The lower throwing wheel of a ball launcher hangs on this arm. Datum: the pivot axis and the face of the shaft's flange, with the arm hanging straight down.

The flange has a 12 mm spigot, four M4 threads on a 28 mm circle at 45°, and a 4 mm dowel 14 mm above the axis, standing 6 mm proud. The wheel motor's axis lies 140 mm below the pivot and its face 20 mm outward; it has four M4 threads on a 30 mm circle and a 10 mm shaft end that stands 2 mm back. A ball chute hinges on two bearings, 13 × 5 mm, 135 mm from the pivot and 36° rearward, filling -1 to +9 mm. Within 50 mm of the pivot only 14 mm outward is free. A shot pulls 300 N downward, 54 mm outward, and twists the joint with 17 N m. Outdoors; 10,000 a year.

Three interfaces lie at different depths, which suits one die casting; A380 is stiff and light enough to swing. Bores and holes are finished in one jig so that pivot, motor and hinge agree.

Near the pivot the arm is 9 mm thick and stays inside the 14 mm that are free. Between 58 and 88 mm radius it steps 11 mm outward to reach the motor's face, then thins to 6 mm behind the motor to save swinging weight.

The 300 N acts 37 mm from the middle of that thin part. Its section is 30 × 6 mm, so bending is 300 × 37/180 = 62 MPa. At the 9 mm root it is about 37 MPa. The dowel carries 17/0.014 = 1,210 N over 6 mm of depth, or 51 MPa.

A 6 mm lug reaches back to a 21 mm boss, 10 mm deep, in which both chute bearings are bonded. Behind, it slopes to the arm's 9 mm at its root and to the boss's 10 mm at its end, so that it meets neither in a step. It deepens to the boss only from 116 mm off the pivot: at 101 mm it swings past a cable clip on the lift motor, which leaves 3.9 mm behind the lug's 6 mm and would touch it at 10 mm. The motor's screws are countersunk from behind, and a 12 mm hole clears its shaft.

The casting's inside corners have a radius of at least 2 mm: where the arm bends, where it meets its round ends and the lug, and where the lug meets the boss. Sharp corners would raise the stress at each shot, most of all beside the thin part, and wear the die.

CAD program (FreeCAD, mm):

```python
"""Swing arm. The pivot is the z axis, and the face of the shaft's flange lies at z = -28; x runs rearward, y up and z outward."""

import math
import FreeCAD as App
import Part
from FreeCAD import Vector

M4_HOLE = 4.5
BONDED = 0.02
WHEEL_D = 90
WHEEL_GAP = 50
ARM = WHEEL_D + WHEEL_GAP
MOTOR_X = -8
MOTOR_BOLTS = 30
ARM_X = -28
ARM_ROOT = 9
ARM_T = 6
ARM_BOLTS = 28
DOWEL_HOLE = 4.06
CHUTE_HINGE = (135, 36)
SMALL_BEARING = (4, 13, 5)  # 624
sin, cos, tan = (lambda a, f=f: f(math.radians(a)) for f in (math.sin, math.cos, math.tan))


def polar(r, angle):
    return r * cos(angle), r * sin(angle)


def hanging(r, angle):
    """A place in the plane of the wheels: the angle runs from straight down toward the rear."""
    return polar(r, angle - 90)


def ring_of(d, count, first=45):
    return [polar(d / 2, first + 360 * k / count) for k in range(count)]


def line(a, b):
    return Part.LineSegment(a, b).toShape()


def arc(a, b, c):
    return Part.Arc(a, b, c).toShape()


def outline(points):
    """A polygon; a third number gives a corner a radius of its own."""
    flat = [Vector(p[0], p[1], 0) for p in points]
    corners = []
    for k, p in enumerate(points):
        corner = flat[k]
        if len(p) < 3:
            corners.append([corner])
            continue
        r = p[2]
        back = (flat[k - 1] - corner).normalize()
        ahead = (flat[(k + 1) % len(flat)] - corner).normalize()
        half = back.getAngle(ahead) / 2
        reach = r / math.tan(half)
        middle = (back + ahead).normalize() * (r / math.sin(half) - r)
        corners.append([corner + back * reach, corner + middle, corner + ahead * reach])
    edges = []
    for k, corner in enumerate(corners):
        edges.append(line(corners[k - 1][-1], corner[0]))
        if len(corner) == 3:
            edges.append(arc(*corner))
    return Part.Face(Part.Wire(edges))


def tapered(points, z, height, draft):
    """A convex polygon, given counterclockwise, drawn out from z and narrowing by the draft."""
    inset = abs(height) * tan(draft)
    foot = [Vector(x, y, z) for x, y in points]
    normals = []
    for a, b in zip(foot, foot[1:] + foot[:1]):
        along = (b - a).normalize()
        normals.append(Vector(-along.y, along.x, 0))
    tip = []
    for k, p in enumerate(foot):
        m, n = normals[k - 1], normals[k]
        tip.append(p + (m + n) * (inset / (1 + m.dot(n))) + Vector(0, 0, height))
    return Part.makeLoft([Part.makePolygon(w + w[:1]) for w in (foot, tip)], True, True)


def posts(z, points, d, height, draft=0):
    """Round bosses, or holes, of diameter d at z."""
    tip, made = d - 2 * abs(height) * tan(draft), []
    for x, y in points:
        base = Vector(x, y, min(z, z + height))
        if draft:
            low, high = (d, tip) if height > 0 else (tip, d)
            made.append(Part.makeCone(low / 2, high / 2, abs(height), base))
        else:
            made.append(Part.makeCylinder(d / 2, abs(height), base))
    return made


ARM_DOWEL = [(0, ARM_BOLTS / 2)]
HINGE_AT = hanging(*CHUTE_HINGE)
HINGE_FACE = ARM_X + ARM_ROOT
HINGE_BACK = HINGE_FACE - 2 * SMALL_BEARING[2]
MOTOR_SCREWS = ring_of(MOTOR_BOLTS, 4)
CRANK = (58, 88)  # the arm steps toward the wheel between these radii
CAST_R = 2  # in the casting's inside corners


def arm_side():
    """The arm seen from the front; it thins toward the motor."""
    back = [(-190, MOTOR_X - ARM_T), (24 - ARM, MOTOR_X - ARM_T, CAST_R), (-CRANK[1] - 2, MOTOR_X - ARM_ROOT, CAST_R), (-CRANK[0] - 2, ARM_X), (30, ARM_X)]
    return outline([(30, HINGE_FACE), (-CRANK[0], HINGE_FACE, CAST_R), (-CRANK[1], MOTOR_X), (-190, MOTOR_X), *back])


def arm_lug():
    """The lug with its boss; behind, it slopes to the depth of the arm at its root and of the boss at its end."""
    deep, thin = HINGE_BACK - HINGE_FACE, HINGE_FACE - ARM_T
    reach, angle = CHUTE_HINGE
    lug = tapered([(4, -18), (10, -46), (HINGE_AT[0] - 8, HINGE_AT[1] - 2), (HINGE_AT[0] + 7, HINGE_AT[1] + 4), (16, -8)], HINGE_FACE, deep, 2)
    lug = lug.fuse(posts(HINGE_FACE, [HINGE_AT], 21, deep, 2)[0]).removeSplitter()
    # where the sides meet the boss
    corners = [e for e in lug.Edges
               if e.BoundBox.ZLength > abs(deep) - 1
               and reach - 12 < math.hypot(e.CenterOfMass.x, e.CenterOfMass.y) < reach]
    lug = lug.makeFillet(CAST_R, corners)
    # the hollow is drawn along the lug, and runs on past the cable clip on the lift motor
    hollow = outline([(0, HINGE_BACK - 1), (0, ARM_X), (CRANK[0], ARM_X), (CRANK[0] + 3, thin, CAST_R), (reach - 18, thin, CAST_R), (reach - 13, HINGE_BACK - 1)])
    hollow = hollow.extrude(Vector(0, 0, 80))
    upright = App.Placement(Vector(0, 40, 0), App.Rotation(Vector(1, 0, 0), 90))
    hollow.Placement = App.Placement(Vector(0, 0, 0), App.Rotation(Vector(0, 0, 1), angle - 90)) * upright
    return lug.cut(hollow)


def arm_shape(z, inset):
    """The arm's outline at z, drawn in by the inset: two round ends and straight sides."""
    r = CAST_R + inset

    def joint(y, radius, way):
        """Where the side meets a round end."""
        x = 15 + CAST_R
        hub = Vector(0, y, z)
        centre = Vector(x, y + way * math.sqrt((radius + CAST_R) ** 2 - x ** 2), z)
        to_hub, to_side = (hub - centre).normalize(), Vector(-1, 0, 0)
        return [centre + to_hub * r, centre + (to_hub + to_side).normalize() * r, centre + to_side * r]

    a, b = joint(0, 20.5, -1), joint(-ARM, 24, 1)
    c, d = ([Vector(-p.x, p.y, p.z) for p in points] for points in (a, b))
    return Part.Wire([
        arc(c[0], Vector(0, 20.5 - inset, z), a[0]),
        arc(a[0], a[1], a[2]),
        line(a[2], b[2]),
        arc(b[2], b[1], b[0]),
        arc(b[0], Vector(0, -ARM - 24 + inset, z), d[0]),
        arc(d[0], d[1], d[2]),
        line(d[2], c[2]),
        arc(c[2], c[1], c[0]),
    ])


def arm_casting():
    """It hangs straight down from the pivot."""
    depth = MOTOR_X - ARM_X + 1
    part = Part.makeLoft([arm_shape(MOTOR_X, 0), arm_shape(MOTOR_X - depth, depth * tan(2))], True, True)
    side = arm_side().extrude(Vector(0, 0, 80))
    side.Placement = App.Placement(Vector(-40, 0, 0), App.Rotation(Vector(1, 1, 1), 120))
    part = part.common(side).fuse(arm_lug()).removeSplitter()
    # where the lug meets the arm
    corners = [e for e in part.Edges
               if e.BoundBox.ZLength > ARM_ROOT - 1
               and e.CenterOfMass.x > 10 and -55 < e.CenterOfMass.y < -5]
    return part.makeFillet(CAST_R, corners)


def motor_holes(back):
    """Room for the shaft's end, and four countersunk holes for M4 on a 30 circle, from the plate's back."""
    screws = [(x, y - ARM) for x, y in MOTOR_SCREWS]
    return (posts(back - 1, [(0, -ARM)], 12, ARM_T + 2)
            + posts(back - 1, screws, M4_HOLE, ARM_T + 2)
            + posts(back - 1, screws, 11, 3.5, 45))


part = arm_casting()
for hole in (
    posts(HINGE_FACE, [HINGE_AT], SMALL_BEARING[1] + BONDED, HINGE_BACK - HINGE_FACE)
    + posts(ARM_X, [(0, 0)], 12, ARM_ROOT)
    + posts(ARM_X, ring_of(ARM_BOLTS, 4), M4_HOLE, ARM_ROOT)
    + posts(ARM_X, ARM_DOWEL, DOWEL_HOLE, ARM_ROOT)
    + posts(ARM_X, [(0, 0)], 13, 1, 45)
    + posts(HINGE_FACE, [HINGE_AT], SMALL_BEARING[1] + 1, -1, 45)
    + posts(HINGE_BACK, [HINGE_AT], SMALL_BEARING[1] + 1, 1, 45)
    + motor_holes(MOTOR_X - ARM_T)
):
    part = part.cut(hole)

result = part.removeSplitter()
Part.show(result)
```
